A valve's air cylinder and cover in one, this part holds 5.5 bar below a piston in acid fumes, and 2,000 are needed a year. It stands at z 0 on a 30 mm square body, held by four M3 screws on a 22.6 square, 250 N each, with 6 mm washers at z 22.8 and 6.9 caps over the heads; a retainer of 25.9 diameter with an O-ring at 2.5 fills its foot up to 5.3, and above it a 23.8 piston, its rim at 19.2, must slide up 1.6 and stop. A 15.8 spring presses on the roof at 23.5 with up to 123 N, a 3 mm indicator reaching 30.3 must be seen to rise, and in front, with faces 18.2 from the axis, sit a steel air port 7 x 4.8 at 10.2 and a 5.1 mm vent plug, 4.2 long, at 20.3.

The indicator must be visible and fumes must do no harm, so the housing is clear PP. It is moulded round the steel air port, with one side core for the front bosses. Outer faces have 1 degree of draft. The 24 cylinder is bored afterwards, because a seal cannot run on a taper.

The foot opens to 26 for the retainer, and both bores have lead-ins of about 20 degrees for the O-rings. A shoulder at 20.8 stops the piston after 1.6, beside the wall, so the roof carries only the spring. The vent's hole cuts a fine groove across that shoulder, so the spring room still breathes when the piston is up.

Corner ledges take the screws. The thinnest wall under pressure is about 1.06, between the 26 bore and a screw hole. There 0.55 x 13 / 1.06 gives about 6.7 MPa, well within PP's strength. The dome's wall is 1.2.

CAD program (FreeCAD, mm):

```python
"""Housing."""

from math import radians, sin, tan

import FreeCAD as App
import Part
from FreeCAD import Vector

PLAY = 0.1  # where a screw hole's two cores meet, the lower is so much wider than the hole and the upper so much narrower
LEAD = 0.3  # rounding where the indicator enters the dome
MOUTH, MOUTH_L = 1, 1.4  # a bore that an O-ring enters opens by so much, at 20 degrees (ISO 3601-2)
DRAFT = 1
SLOPE = tan(radians(DRAFT))
TIE = 22.6
SCREW_HOLE = 3.4
BODY_W = 30
BODY_R = 3.7
STROKE = 1.6
HOUSING_H, LEDGE_Z, NOTCH_R, CORED_D, CORED_Z = 25.8, 22.8, 4.1, 3.9, 19.4
FACET_FROM, FACET_TO, FACET_DEPTH = 3.7, 8.6, 0.4
DOME_D, DOME_TOP, DOME_WALL = 6.2, 34, 1.2
PIP_D, PIP_H, PIP_X, PIP_Y = 4.2, 3, 4.1, -7
BOSS_D, BOSS_FACE, AIR_Z, VENT_Z = 9.6, 18.2, 10.2, 20.3
INSERT_D = 7
AIR_HOLE = 2
VENT_D, VENT_HOLE = 5, 1.2
POCKET_DEPTH = 4.8
ANCHOR_D = 6.4
ANCHOR_W = 1.3
CYLINDER_D, REGISTER_D, REGISTER_Z = 24, 26, 5.3
ROOF_Z, CUP_D = 23.5, 16.6
PISTON_TOP = 19.2
CYLINDER_TOP = PISTON_TOP + STROKE  # the piston's rim stops here, beside the wall, and spares the roof
TIES = [(x * TIE / 2, y * TIE / 2) for x, y in ((-1, -1), (1, -1), (1, 1), (-1, 1))]
X, Y, Z = Vector(1, 0, 0), Vector(0, 1, 0), Vector(0, 0, 1)


def half_section(*points):
    """What is revolved about z: points are (diameter, z) or (diameter, z, corner radius)."""
    corners = [Vector(p[0] / 2, 0, p[1]) for p in points]
    edges = []
    start = corners[0]
    for i in range(1, len(points)):
        corner = corners[i]
        if len(points[i]) == 3:
            radius = points[i][2]
            back = (corners[i - 1] - corner).normalize()
            ahead = (corners[i + 1] - corner).normalize()
            half_angle = back.getAngle(ahead) / 2
            reach = radius / tan(half_angle)
            first, last = corner + back * reach, corner + ahead * reach
            middle = corner + (back + ahead).normalize() * (radius / sin(half_angle) - radius)
            edges.append(Part.makeLine(start, first))
            edges.append(Part.Arc(first, middle, last).toShape())
            start = last
        else:
            edges.append(Part.makeLine(start, corner))
            start = corner
    edges.append(Part.makeLine(start, corners[0]))
    return Part.Face(Part.Wire(edges))


def rounded_square(width, radius, z):
    """Outline of a square with rounded corners, centred on the z axis."""
    c = width / 2 - radius
    centres = [Vector(c, c, z), Vector(-c, c, z), Vector(-c, -c, z), Vector(c, -c, z)]
    arcs = [Part.makeCircle(radius, p, Z, 90 * i, 90 * i + 90) for i, p in enumerate(centres)]
    edges = []
    for arc, following in zip(arcs, arcs[1:] + arcs[:1]):
        edges += [arc, Part.makeLine(arc.Vertexes[-1].Point, following.Vertexes[0].Point)]
    return Part.Wire(edges)


def drafted_square(width, radius, height, slope):
    """Rounded square block that narrows upwards by the slope on each side."""
    inset = height * slope
    return Part.makeLoft([rounded_square(width, radius, 0),
                          rounded_square(width - 2 * inset, radius - inset, height)], True, True)


def stud(diameter, height):
    """Drafted round stud with its top edge rounded."""
    cone = Part.makeCone(diameter / 2, diameter / 2 - height * SLOPE, height)
    return cone.makeFillet(1, [e for e in cone.Edges if e.CenterOfMass.z > 0.9 * height])


dome_bore, dome_roof = DOME_D - 2 * DOME_WALL, DOME_TOP - DOME_WALL
housing = drafted_square(BODY_W, BODY_R, HOUSING_H, SLOPE)

# Two shallow facets on each side, between its middle strip and the corner pillars
facets = []
for a in range(0, 360, 90):
    side = (App.Placement(Vector(), App.Rotation(Z, a))
            * App.Placement(Vector(0, BODY_W / 2, 0), App.Rotation(X, DRAFT)))
    for s in (-1, 1):
        outline = [Vector(s * x, y, -DOME_TOP) for x, y in (
            (FACET_FROM, 0), (FACET_TO - FACET_DEPTH, -FACET_DEPTH), (FACET_TO + 1, 1), (FACET_FROM, 0))]
        facet = Part.Face(Part.makePolygon(outline)).extrude(Vector(0, 0, 2 * DOME_TOP))
        facets.append(facet.transformed(side.toMatrix()))
housing = housing.cut(facets)

# Corner ledges for the screw heads
notch = drafted_square(4 * NOTCH_R, NOTCH_R, HOUSING_H - LEDGE_Z, -SLOPE)
notch_at = TIE / 2 + NOTCH_R
housing = housing.cut([notch.translated(Vector(x * notch_at, y * notch_at, LEDGE_Z))
                       for x in (-1, 1) for y in (-1, 1)])

# Indicator dome and two pips
pip = stud(PIP_D, PIP_H)
dome = stud(DOME_D, DOME_TOP - HOUSING_H)
housing = housing.fuse([pip.translated(Vector(-PIP_X, PIP_Y, HOUSING_H)),
                        pip.translated(Vector(PIP_X, PIP_Y, HOUSING_H)),
                        dome.translated(Vector(0, 0, HOUSING_H))])

# Bosses of the pilot port and the vent, whose hole runs on as a fine groove across the piston's stop
housing = housing.fuse([Part.makeCone(BOSS_D / 2, BOSS_D / 2 - POCKET_DEPTH * SLOPE, POCKET_DEPTH,
                                      Vector(0, POCKET_DEPTH - BOSS_FACE, z), -Y)
                        for z in (AIR_Z, VENT_Z)])
for z, pocket, hole in ((AIR_Z, INSERT_D, AIR_HOLE), (VENT_Z, VENT_D, VENT_HOLE)):
    face = Vector(0, -BOSS_FACE, z)
    housing = housing.cut(Part.makeCylinder(pocket / 2, POCKET_DEPTH, face, Y))
    housing = housing.cut(Part.makeCylinder(hole / 2, BOSS_FACE, face, Y))
anchor_at = Vector(0, POCKET_DEPTH / 2 - BOSS_FACE - ANCHOR_W / 2, AIR_Z)
anchor = Part.makeCylinder(INSERT_D / 2, ANCHOR_W, anchor_at, Y).cut(
    Part.makeCylinder(ANCHOR_D / 2, ANCHOR_W, anchor_at, Y))
housing = housing.fuse(anchor)

# Register for the retainer, cylinder, spring seat and the inside of the dome
inside = half_section((0, 0), (REGISTER_D + MOUTH, 0), (REGISTER_D, MOUTH_L), (REGISTER_D, REGISTER_Z),
                      (CYLINDER_D + MOUTH, REGISTER_Z), (CYLINDER_D, REGISTER_Z + MOUTH_L),
                      (CYLINDER_D, CYLINDER_TOP), (CUP_D, CYLINDER_TOP, 0.8),
                      (CUP_D - 2 * SLOPE * (ROOF_Z - CYLINDER_TOP), ROOF_Z), (dome_bore, ROOF_Z, LEAD),
                      (dome_bore - 2 * SLOPE * (dome_roof - ROOF_Z), dome_roof, 0.5), (0, dome_roof))
housing = housing.cut(inside.revolve(Vector(), Z, 360))

# Tie screw holes, cored wider from below
for x, y in TIES:
    housing = housing.cut(Part.makeCone(CORED_D / 2, (SCREW_HOLE + PLAY) / 2, CORED_Z, Vector(x, y, 0)))
    housing = housing.cut(Part.makeCone((SCREW_HOLE - PLAY) / 2, SCREW_HOLE / 2, LEDGE_Z - CORED_Z,
                                        Vector(x, y, CORED_Z)))

result = housing.removeSplitter()
Part.show(result)
```
